Design the rod between a 63 mm air piston and the upright that moves a gripper jaw.

From the rod's seat in the upright, at 0, its seat in the piston is at 129.5. Both seats are 20 mm pilots, 2 deep in the upright and 9 deep in the piston. Each has an 11 mm hole on the axis behind it, through 3.5 mm of steel in the upright and 7 mm in the piston. M10 x 30 socket screws at 35 N m are standard throughout the gripper.

Between the pilots the rod slides 100 mm through a 20 mm lip seal and a plastic guide of 20.05 bore. At 8 bar it pushes with 2,494 N and pulls with 2,242 N. Air must not leak past it through the piston. The surroundings are 5 to 60 °C, with filtered but not fully dry air. We need 800 a year.

Moist air and a running seal call for a surface that won't rust, so the rod is 303 stainless steel. It machines well and needs no chrome. Both ends are turned and tapped in a collet, then the outside is ground centreless to 19.95 mm for the seal.

The load itself is light. What counts is the screw's preload, 35 N m / (0.2 x 10 mm) = 17.5 kN. Each end has an M10 thread that is cleared to 10.5 mm for its first 10 mm. The screws therefore stretch over 13.5 mm at the upright and 17 mm at the piston, and hold their preload better than a screw stretched over a few millimetres.

A groove of 17.6 root diameter near the piston end takes a 17 x 1.5 O-ring, which seals the rod in its pilot. That is the weakest section: 17.5 kN over 157 mm² is 112 MPa, which 303 bears. Lead-ins at both ends help the rod through its seal and into its pilots.

The model, in build123d:

```python
"""Piston rod. Origin in the end that meets the driver, which is the upright; z runs toward the piston."""

from math import radians, tan
from build123d import *

LEAD_IN = 0.5
DRILL_POINT = 140
M10 = (10, 1.5, 8.5)
CAP_FACE = 126
CAP_RIM = 6
CAP_SEAT = CAP_FACE - CAP_RIM
PISTON_L = 20
PAD_T = 3
PAD_RECESS = 2
PISTON_PILOT = 11
PAD_PROUD = PAD_T - PAD_RECESS
PISTON_AT = CAP_SEAT - PAD_PROUD - PISTON_L
ROD_D = 20
ROD_PLAY = 0.05
ROD_LEAD = 1
ROD_GROOVE_D, ROD_GROOVE_W, ROD_GROOVE_FROM_END = 17.6, 2.1, 4
JAW_INNER = -16.5
SCREW_THREAD = 30
DRIVER_PILOT = 2
SCREW_RELIEF_D, SCREW_RELIEF = 10.5, 10  # clearance before the thread at each end: each screw stretches over 1.3 diameters or more
LEG_RELIEF = 1  # the upright's face at the rod lies so far back from the jaw's end
ROD_AT = JAW_INNER - LEG_RELIEF - DRIVER_PILOT
ROD_L = PISTON_AT + PISTON_PILOT - ROD_AT


def core_depth(thread, depth):
    """A blind thread is drilled two and a half pitches deeper."""
    return depth + 2.5 * thread[1]


def drilled(d, start, depth, point=DRILL_POINT):
    return [(d / 2, start), (d / 2, depth), (0, depth + d / 2 / tan(radians(point / 2)))]


def tapped(thread, start, depth, core=None):
    d, _, drill = thread
    return [(d / 2, start), (d / 2, depth), *drilled(drill, depth, core or core_depth(thread, depth))]


def relieved_thread():
    """The clearance hole and the thread behind it, for a socket screw."""
    return drilled(SCREW_RELIEF_D, 0, SCREW_RELIEF), tapped(M10, 0, SCREW_THREAD)


def half_section(points):
    """A turned outline, given as (radius, z)."""
    with BuildSketch(Plane.XZ) as section:
        Polygon(*points, align=None)
    return section.sketch


def hole(at, into, outline, above=2):
    """The room of a stepped hole, given as (radius, depth); it starts above the face, to cut cleanly through it."""
    floor = [(0, outline[-1][1])] if outline[-1][0] else []
    with BuildPart() as room:
        revolve(half_section([(0, outline[0][1] - above), (outline[0][0], outline[0][1] - above), *outline, *floor]), Axis.Z)
    return Plane(origin=at, z_dir=into).location * room.part


def groove(outer_d, root_d, at, width):
    return [(outer_d / 2, at), (root_d / 2, at), (root_d / 2, at + width), (outer_d / 2, at + width)]


r = (ROD_D - ROD_PLAY) / 2
outline = [(0, 0), (r - LEAD_IN, 0), (r, ROD_LEAD), *groove(2 * r, ROD_GROOVE_D, ROD_L - ROD_GROOVE_FROM_END - ROD_GROOVE_W, ROD_GROOVE_W),
           (r, ROD_L - ROD_LEAD), (r - LEAD_IN, ROD_L), (0, ROD_L)]
with BuildPart() as rod:
    revolve(half_section(outline), Axis.Z)
    for z, way in ((0, 1), (ROD_L, -1)):
        for steps in relieved_thread():
            add(hole((0, 0, z), (0, 0, way), steps), mode=Mode.SUBTRACT)

result = rod.part
```
